This is the wheel body of a small indoor robot, 6,000 a year, one design for both sides. Datum: wheel axis and mid-plane, inboard negative, mm.

Shaft: plastic, 5.4 diameter with two flats 3.7 apart. The flats run from -12 to the shaft's end at -4.5. A 2.2 × 13 tapping screw, head 4.2 × 1.8, goes into the shaft's end from outside and must hold the wheel on. The hole for it is 7.5 deep. The robot's wall stands at -12, with screw heads up to -9.6 at a radius of 22. Neither may be touched.

Tyre: rubber, stretched on without glue, 17 wide. Relaxed, its inner rib is 61 in diameter and 13.4 wide, and its shoulders beside the rib are 64.6. It should sit about 2 % stretched.

Loads: 48 N radially when a child leans on one side of the robot, and 0.078 N m at motor stall.

Six thousand identical wheels a year justify a mould, and ABS is tough enough for a classroom. Walls are mostly 1.6 to 2 mm, with about 1.5° of draft.

The tyre sits in a channel 62.4 mm in diameter between lips of 66, which stretches its bore by 2 %. The channel is an undercut, so two slides form it.

A closed web near the mid-plane joins hub and barrel. Five spokes stand out from it, hollow behind so that they don't sink, each with a shallow groove in its face.

The hub reaches inboard to -11.4, leaving 0.6 mm to the wall and, behind the 0.4 mm chamfer at the socket's mouth, 6.5 mm of grip on the flats. The socket has 0.1 mm play. The screw sits in a recess at +3.2 and draws the shaft's end against the socket's floor, with 5.3 mm of screw in the shaft. The stall torque goes through the flats, not the screw.

The part in build123d (millimetres):

```python
"""Rim."""

import math
from build123d import *

SHEET = 1.5
WHEEL_W = 17
TRACK = 124
LIP_R, LIP_W, BED_R, BARREL_R = 33, 1.7, 31.2, 29.5
WEB_Z, RIM_WALL, DRAFT = 2.1, 1.6, 1.5
SPOKES = 5
SPOKE_W = 7.2
DISH = 3
GROOVE_FROM, GROOVE_TO, GROOVE_W, GROOVE_DEPTH = 18, 27.5, 1, 0.4
HUB_R, RECESS_R, SCREW_SEAT, SCREW_HOLE = 6.5, 3.75, 3.2, 2.4
BOSS_R, BOSS_END = 4.4, -11.4
WALL_X = 50
SHAFT_D = 5.4
SHAFT_FLATS = 3.7
SHAFT_OUT = 9
PLAY = 0.1
ON_FLOOR = (Align.CENTER, Align.CENTER, Align.MIN)
HANGING = (Align.CENTER, Align.CENTER, Align.MAX)


def outline(corners):
    """A face through corners (x, y), rounded where a corner is (x, y, radius)."""
    points = [c[:2] for c in corners]
    if sum(a[0] * b[1] - a[1] * b[0] for a, b in zip(points, points[1:] + points[:1])) < 0:
        points.reverse()
    with BuildSketch(mode=Mode.PRIVATE) as face:
        Polygon(*points, align=None)
        for x, y, radius in [c for c in corners if len(c) > 2]:
            fillet(face.vertices().sort_by_distance((x, y, 0))[0], radius)
    return face.sketch


half, web_back, hub_top = WHEEL_W / 2, WEB_Z - RIM_WALL, WHEEL_W / 2 - DISH
lean = math.tan(math.radians(DRAFT))
shaft_end = WALL_X - SHEET + SHAFT_OUT - TRACK / 2

def dish(below):
    return outline([(0, -half), (BARREL_R + 1, -half), (BARREL_R + 1, half - below), (BARREL_R, half - below), (HUB_R, hub_top - below), (0, hub_top - below)])

with BuildPart() as spokes:
    with BuildSketch(Plane.XY.offset(web_back)):
        with Locations(((HUB_R - 3 + BARREL_R + 0.7) / 2, 0)):
            Rectangle(BARREL_R + 0.7 - HUB_R + 3, SPOKE_W + 0.3)
    extrude(amount=half, taper=DRAFT)
    revolve(Plane.XZ * dish(0), Axis.Z, mode=Mode.INTERSECT)
with BuildPart() as hollow:
    with BuildSketch(Plane.XY.offset(web_back)):
        with Locations(((HUB_R + BARREL_R - 0.4) / 2, 0)):
            RectangleRounded(BARREL_R - 0.4 - HUB_R, SPOKE_W + 0.3 - 2 * RIM_WALL, 1)
    extrude(amount=half, taper=DRAFT)
    revolve(Plane.XZ * dish(RIM_WALL), Axis.Z, mode=Mode.INTERSECT)
with BuildPart() as groove:
    with BuildSketch(Plane.XY.offset(WEB_Z)):
        with Locations(((GROOVE_FROM + GROOVE_TO) / 2, 0)):
            SlotOverall(GROOVE_TO - GROOVE_FROM, GROOVE_W)
    extrude(amount=half)
    revolve(Plane.XZ * dish(GROOVE_DEPTH), Axis.Z, mode=Mode.SUBTRACT)
with BuildPart() as rim:
    with BuildSketch(Plane.XZ):  # hub, web and barrel, with a channel for the tyre
        add(outline([(0, BOSS_END), (BOSS_R - 0.2, BOSS_END, 0.3), (BOSS_R + 0.1, web_back, 0.8), (BARREL_R - 0.25, web_back, 0.1), (BARREL_R - 0.25 + (half + web_back) * lean, -half),
                     (LIP_R - 0.05, -half, 0.4), (LIP_R, LIP_W - half), (BED_R, LIP_W - half + 0.1), (BED_R, half - LIP_W - 0.1), (LIP_R, half - LIP_W), (LIP_R - 0.05, half, 0.4),
                     (BARREL_R, half), (BARREL_R - (half - WEB_Z) * lean, WEB_Z, 0.6), (HUB_R + 0.1, WEB_Z), (HUB_R - 0.1, hub_top + 0.4, 0.3), (0, hub_top + 0.4)]))
    revolve(axis=Axis.Z)
    with PolarLocations(0, SPOKES):
        add(spokes.part)
        add(hollow.part, mode=Mode.SUBTRACT)
        add(groove.part, mode=Mode.SUBTRACT)
    with Locations((0, 0, SCREW_SEAT)):
        Cone(RECESS_R - 0.15, RECESS_R + 0.05, half - SCREW_SEAT, align=ON_FLOOR, mode=Mode.SUBTRACT)
    with Locations((0, 0, SCREW_SEAT)):
        Cone(SCREW_HOLE / 2 + 0.1, SCREW_HOLE / 2, SCREW_SEAT - shaft_end, align=HANGING, mode=Mode.SUBTRACT)
    with BuildSketch(Plane.XY.offset(shaft_end)):  # slip fit on the TT gearmotor's flatted shaft, whose end the screw draws against its floor
        Circle((SHAFT_D + PLAY) / 2)
        Rectangle(SHAFT_FLATS + PLAY, 2 * SHAFT_D, mode=Mode.INTERSECT)
    extrude(amount=BOSS_END - shaft_end, mode=Mode.SUBTRACT)
    chamfer(rim.faces().sort_by(Axis.Z)[0].inner_wires()[0].edges(), 0.4)

result = rim.part
```
